Soldered leads break at the joint when someone tugs them. We want a support behind the mains connector of our pump controller, to which every lead can be tied before it leaves for the rest of the box.

Take the connector's centre on the panel's inner face as datum. Its body comes through the panel 13 mm wide and 42 long, and stands 4.5 mm proud. Solder tags, in two rows of six at about 6 mm pitch, end 7.5 mm behind the panel. Two M3 threaded tails, 26 mm either side of centre along the length, reach 7.5 mm behind the panel; each takes a nut 4 mm high, and these can hold your part too.

The leads, up to 1.5 mm², run straight back. They are soldered with the support already in place, and some carry mains. The load is a hand's tug while the wires are laid. Dry room air, 0 to 40 °C. We need 400 a year.

The pull has to end in metal before it reaches the solder. A folded sheet does this with the connector's own two nuts and no further fasteners.

It is 1.5 mm galvanised steel, laser cut and folded once to an L. Sheet and nut together take 5.5 mm of the 7.5 mm tails, so the nuts engage fully. Two 8 mm wide lugs lie under the nuts, and the upright passes the connector's body with 1 mm to spare.

Between the legs the sheet is cut away, 44 mm wide and up to 24.5 mm from the panel. This lets a soldering iron in and keeps steel away from the mains tags.

Across the top runs a 14 mm bar with seven windows, 2.5 x 5 mm, at 6 mm pitch. They leave six rungs, one for each pair of tags, and a cable tie loops through the windows on either side. The rungs are centred 24 mm beyond the tags, so there is free lead between tie and joint. Tumbling takes off the burrs that would cut ties and insulation.

The model, in FreeCAD:

```python
"""Plug tie bridge."""

import FreeCAD as App
import Part
from FreeCAD import Vector

PANEL_T = 2.5
PLUG_ROWS = 6
BLADE_PITCH = 6
TIE_T = 1.5
TIE_X = 7.5
TIE_Y = 34
TIE_BAR = 14
TIE_LUG = 8
TIE_WINDOW = (5, 2.5)
CLEAR = {2.5: 2.9, 3: 3.4, 4: 4.5, 5: 5.5, 6: 6.6}


def guide_offset(rows):
    return rows * BLADE_PITCH / 2 + 8


def folded(thickness, start, corner, end):
    """The section of a sheet along its middle line, bent at an inner radius of one thickness."""
    u = (start - corner).normalize()
    v = (end - corner).normalize()
    diagonal = (u + v).normalize()
    center = corner + (u + v) * (1.5 * thickness)
    half = thickness / 2
    outer, inner = 2 * thickness, thickness
    edges = [
        Part.makeLine(start - v * half, center - v * outer),
        Part.Arc(center - v * outer, center - diagonal * outer, center - u * outer).toShape(),
        Part.makeLine(center - u * outer, end - u * half),
        Part.makeLine(end - u * half, end + u * half),
        Part.makeLine(end + u * half, center - u * inner),
        Part.Arc(center - u * inner, center - diagonal * inner, center - v * inner).toShape(),
        Part.makeLine(center - v * inner, start + v * half),
        Part.makeLine(start + v * half, start - v * half),
    ]
    return Part.Face(Part.Wire(edges))


rows = PLUG_ROWS

guide, x, rung = guide_offset(rows), -TIE_X - TIE_T / 2, TIE_Y - PANEL_T
side = guide + TIE_LUG / 2
section = folded(
    TIE_T,
    Vector(TIE_LUG / 2 + 1, -side, TIE_T / 2),
    Vector(x, -side, TIE_T / 2),
    Vector(x, -side, rung + TIE_BAR / 2),
)
bridge = section.extrude(Vector(0, 2 * side, 0))

gap = 2 * guide - TIE_LUG
cuts = [Part.makeBox(4 * TIE_X, gap, rung - TIE_BAR / 2, Vector(-2 * TIE_X, -gap / 2, 0))]

height, width = TIE_WINDOW
for i in range(rows + 1):
    y = (i - rows / 2) * BLADE_PITCH
    corner = Vector(-2 * TIE_X, y - width / 2, rung - height / 2)
    cuts.append(Part.makeBox(2 * TIE_X, width, height, corner))

for y in (-guide, guide):
    cuts.append(Part.makeCylinder(CLEAR[3] / 2, 3 * TIE_T, Vector(0, y, -TIE_T)))

result = bridge.cut(cuts).removeSplitter()
Part.show(result)
```
